Close the top of a robot's wrist body, which holds a motor and its leads. The body is 73 mm square with 3 mm corners. Its pocket is 50 mm square, and four M3 threads lie at ±29 mm both ways. A gasket 0.8 mm thick when squeezed lies between.

The wrist swings between two cheeks about an axis 47 mm below the body's top face, parallel to y. Nothing, screw heads included, may reach further than 63 mm from that axis, or it meets the fork. The +y cheek carries a drilled dot that faces the middle of the lid's edge at zero; the lid must carry the matching mark.

Expect oil mist and splashes, and no load beyond the screws. We build 200 a year.

Only a flat cover is needed, so I laser cut it from 5052 sheet, which is light and takes paint. It matches the body's 73 mm outline and 3 mm corners, with four 3.4 mm holes.

Thickness is a matter of swing. At 2 mm, on the squeezed gasket, the top lies 49.8 mm above the axis and the edge 36.5 mm out: √(49.8² + 36.5²) = 61.7 mm, inside the 63 allowed. Button heads lie further in and stay inside it too. The screws stand only 58 mm apart along each edge, so 2 mm is stiff enough to press the gasket.

The zero mark is a line 0.3 mm wide and 12 mm long, engraved in from the middle of the +y edge, where it points at the cheek's dot.

The part in build123d (millimetres):

```python
"""Wrist lid. z = 0 is its underside, which lies on the squeezed gasket, 47.8 mm above the wrist's axis."""

from build123d import *

UP, DOWN, FORE, AFT, FAR, NEAR = (Vector(v) for v in ((0, 0, 1), (0, 0, -1), (1, 0, 0), (-1, 0, 0), (0, 1, 0), (0, -1, 0)))
CLEAR = {2: 2.4, 2.5: 2.9, 3: 3.4, 4: 4.5, 5: 5.5, 6: 6.6, 8: 9, 10: 11, 12: 13.5}


def grid(xs, ys):
    return [(x, y) for x in xs for y in ys]


BODY = 73
BODY_CORNER = 3
LID = 2
LID_SCREWS, LID_TICK = grid((-29, 29), (-29, 29)), 12


def outline(*points):
    """A face through points: (x, y), (x, y, corner radius), or [(x, y) on an arc, (x, y) at its end]."""
    ends = [p[1] if isinstance(p, list) else p[:2] for p in points]
    with BuildSketch() as sketch:
        with BuildLine():
            for start, point, end in zip(ends[-1:] + ends, points, ends):
                ThreePointArc(start, point[0], end) if isinstance(point, list) else Line(start, end)
        make_face()
        for point in points:
            if len(point) == 3:
                fillet(sketch.vertices().sort_by_distance(point[:2])[0], point[2])
    face = sketch.face()
    return face if face.normal_at().Z > 0 else -face


def oblong(x0, x1, y0, y1, radius=0):
    return outline(*[(*p, radius) if radius else p for p in ((x0, y0), (x1, y0), (x1, y1), (x0, y1))])


def disc(r, centre=(0, 0)):
    return Face(Wire.make_circle(r)).translate(centre)


def holed(face, d, points):
    return face.cut(*[disc(d / 2, p) for p in points])


def centred(size, radius=0):
    return oblong(-size[0] / 2, size[0] / 2, -size[1] / 2, size[1] / 2, radius)


def lid_blank():
    return holed(centred((BODY, BODY), BODY_CORNER), CLEAR[3], LID_SCREWS)


with BuildPart() as part:
    extrude(lid_blank(), LID, dir=UP)
    with Locations((0, (BODY - LID_TICK) / 2, LID)):
        Box(0.3, LID_TICK, 0.6, mode=Mode.SUBTRACT)  # zero mark, in from the +y edge

result = part.part
```
